Spring for a pair of dividers: it draws the legs together behind their pivot, which swings the points apart, and it carries the handle.

- Datum: pivot centre, x toward the handle, y across.
- Legs: 2.4 mm thick, each with an outer notch of 0.8 mm root radius. The notch centres lie at (1.95, ±6.6) with the points shut and (5.1, ±4.7) wide open. Behind each notch stands a square hook, 1.5 mm higher than the notch centre.
- Pull needed between the notches: at least 58 N shut and 18 N wide open.
- It must stay central on the legs and not come off at any opening.
- Handle: an oblong spigot, 2.9 × 1.9 mm, through the middle of the spring. Either way round will do. It brings up to 0.1 N·m of twist.
- Life: 4,000 full swings, among oil and damp hands.
- 10,000 a year.

The pull must last to full opening, so the C is curled 27° further than it sits. I estimate 69 N shut and 24 N open, to be tested.

**Strip:** spring steel, 0.9 mm thick, 10.7 mm inside radius. It is pierced and blanked flat, curled, then hardened and tempered. I blacken and oil it, because plating can embrittle hard steel.

**Crown:** bending peaks here, so it is widest, at 10 mm, and both edges run in toward the ends. The slot's long side lies round the curve and leaves 8.1 mm: 6 × 69 × 20.3/(8.1 × 0.9²) = 1,280 MPa. That is high, so the life needs a test.

**Ends:** each has a 1.3 mm bar that turns in the notch. Behind the bar, a 2.2 mm window lets the leg's hook through, which keeps the spring on. Ahead of it, a fork 2.45 mm wide straddles the leg and keeps the spring central.

The model, in OpenSCAD:

```openscad
/*
Bow spring, drawn as it sits with the legs at SPREAD.

The origin is the centre of its curve, 11.9 mm from the pivot toward the handle.
*/

$fn = 96;
BOW_STEPS = 180;                    // facets along the curve of the bow
eps = 0.01;

LEG_W = 7;
LEG_T = 2.4;                        // ground on both faces
INNER = 1.1;                        // fulcrum to inner edge
OUTER = INNER + LEG_W;
NOTCH_X = 2;
NOTCH_DEPTH = 2.3;
NOTCH_R = 0.8;
PLAY = 0.05;                        // running fits
BOW_R = 10.7;                       // inside radius as fitted
BOW_T = 0.9;                        // thickness
BOW_W = 10;                         // width at the crown
BOW_TAPER = 4.5;                    // both edges run in toward the ends
FORK_W = LEG_T + PLAY;              // each end straddles its leg
FORK_DEPTH = 2;
BAR_W = 1.3;                        // a bar that turns in the notch
WINDOW_L = 2.2;                     // and behind it a window for the leg's hook
CROWN_SLOT = [2.9, 1.9];            // oblong and filled by the peened spigot, so that the handle turns the bow
SPREAD = 6.5;                       // each leg's angle from the middle, as set
NOTCH_AT = [NOTCH_X, OUTER - NOTCH_DEPTH + NOTCH_R]; // centre of the notch's root
BOW_MID = BOW_R + BOW_T / 2;

// Where a point of the far leg lies; the near leg mirrors it.
function on_leg(point, a = SPREAD) = [
    point[0] * cos(a) + point[1] * sin(a),
    point[1] * cos(a) - point[0] * sin(a)
];

BOW_END = on_leg(NOTCH_AT);
// half the open angle of the C
BOW_MOUTH = asin(BOW_END[1] / BOW_MID)
    - sqrt(pow(NOTCH_R, 2) - pow(BOW_T / 2, 2)) / BOW_MID * 180 / PI;

end = 180 - BOW_MOUTH;
window_angle = end - (BAR_W + WINDOW_L / 2) / BOW_MID * 180 / PI;

reach = 2 * BOW_R;
slope = tan(BOW_TAPER);
z_ends = BOW_W / 2 - (reach + BOW_MID) * slope;
z_crown = BOW_W / 2 + (reach - BOW_MID) * slope;

// Corner of the straight tip that carries the fork.
function tip(r, side) = [
    r * cos(end) - FORK_DEPTH * sin(end),
    side * (r * sin(end) + FORK_DEPTH * cos(end))
];

// One face of the C, from tip to tip; dir sets the way it runs.
function face(r, dir) = concat(
    [tip(r, -dir)],
    [for (i = [0 : BOW_STEPS])
        let (a = dir * end * (2 * i / BOW_STEPS - 1))
        [r * cos(a), r * sin(a)]],
    [tip(r, dir)]
);

module strip() {
    linear_extrude(BOW_W, center = true)
        polygon(concat(face(BOW_R + BOW_T, 1), face(BOW_R, -1)));
}

module fork_slot() {
    translate([BOW_MID - BOW_T, 0, -FORK_W / 2])
        cube([2 * BOW_T, FORK_DEPTH + eps, FORK_W]);
}

module window() {
    translate([BOW_MID, 0, 0])
        cube([2 * BOW_T, WINDOW_L, FORK_W], center = true);
}

module taper() {
    rotate([90, 0, 0])
        linear_extrude(2 * reach, center = true)
            polygon([[-reach, -z_ends], [reach, -z_crown], [reach, z_crown], [-reach, z_ends]]);
}

module crown_slot() {
    rotate([90, 0, 90])
        linear_extrude(2 * BOW_R)
            hull()
                for (side = [1, -1])
                    translate([side * (CROWN_SLOT[0] - CROWN_SLOT[1]) / 2, 0])
                        circle(d = CROWN_SLOT[1]);
}

module bow() {
    difference() {
        intersection() {
            strip();
            taper();
        }
        for (side = [0, 1])
            mirror([0, side, 0]) {
                rotate([0, 0, end]) fork_slot();
                rotate([0, 0, window_angle]) window();
            }
        crown_slot();
    }
}

bow();
```
